Each lift motor hangs under a round boom on two identical seats, 50 mm apart along it. With four motors that makes eight seats per aircraft, 480 a year.

Set the datum on the boom's axis, with z toward the motor. The boom is a tube of 40 mm outside diameter and 1.5 mm wall. The motor's plate is flat, lies at z = 24, and has countersunk 4.5 mm holes at x = ±26. On the far side of the boom a cap with 4.5 mm holes, also at x = ±26, is drawn toward the seat to grip the tube. The cap's ears are 9.5 mm thick and end 10 mm from the boom's centre plane. A fairing leaves 35 mm to each side.

The motor pushes toward the boom with up to 125 N and twists about z with 4.5 N·m. Its lean round the boom must not drift, and one of each pair can be keyed to a 3.2 mm hole in the tube. Vibration, rain, -15 to 45 °C.

The seat is half of a split clamp with a flat back. That is a plain profile of constant thickness, so I mill it from 6061-T6 plate, 10 mm thick, and tumble off the burrs.

It is 62 mm wide. Each side has an M4 thread through its full height at x = ±26. The cap's screw enters from one end and the motor plate's from the other, so both joints share two threads. About 4 mm of metal stays between the thread and the bore, and 3 mm outside it.

The 40 mm bore stops 0.5 mm short of the boom's centre plane. The gap to the cap therefore stays open and the screws really squeeze the tube.

Thrust presses the seat onto the boom. The twist becomes 4.5 / 0.05 = 90 N sideways at each seat, which the clamp takes.

A reamed 3 mm hole goes through the 4 mm roof. In one seat of each pair a dowel reaches through it into the tube and fixes the lean.

CAD program (build123d, mm):

```python
"""Motor seat."""

from functools import cache
from build123d import *

BOOM = (40, 1.5)
CLAMP, CLAMP_WIDTH, CLAMP_SCREW_X, CLAMP_EAR, CLAMP_STRAP, CLAMP_GAP = 10, 62, 26, 10, 3.5, 0.5
SEAT_HEIGHT = 24
SUB = Mode.SUBTRACT
Z = Vector(0, 0, 1)


def pin(d, start, way, length):
    """A boss or a hole: d across, from start along way."""
    return Solid.make_cylinder(d / 2, length, Plane(start, z_dir=way))


def station(y):
    """A sketch plane square to the boom at y: its u is x, its v is z; it looks toward -y."""
    return Plane.XZ.offset(-y)


def clamp_half(height, hole):
    """One half of a split clamp on the boom, with a dowel hole if it has a flat back"""
    with BuildPart() as part:
        with BuildSketch(station(CLAMP / 2)) as outline:
            Rectangle(CLAMP_WIDTH, height or CLAMP_EAR, align=(Align.CENTER, Align.MIN))
            if height:
                chamfer(outline.vertices().group_by(Axis.Y)[-1], 1)
            else:
                Circle(BOOM[0] / 2 + CLAMP_STRAP - 1)
                fillet([v for v in outline.vertices() if abs(v.Y - CLAMP_EAR) < 0.01 and abs(v.X) < CLAMP_SCREW_X], 3.2)
            Circle(BOOM[0] / 2, mode=SUB)
            split(bisect_by=Plane.ZX.offset(CLAMP_GAP))
        extrude(amount=CLAMP)
        add([pin(hole, (x, 0, 0), Z, 40) for x in (CLAMP_SCREW_X, -CLAMP_SCREW_X)], mode=SUB)
        if height:
            add(pin(3, (0, 0, 0), Z, height), mode=SUB)
    return part.part


@cache
def make_motor_seat():
    return clamp_half(SEAT_HEIGHT, 4)


result = make_motor_seat()
```
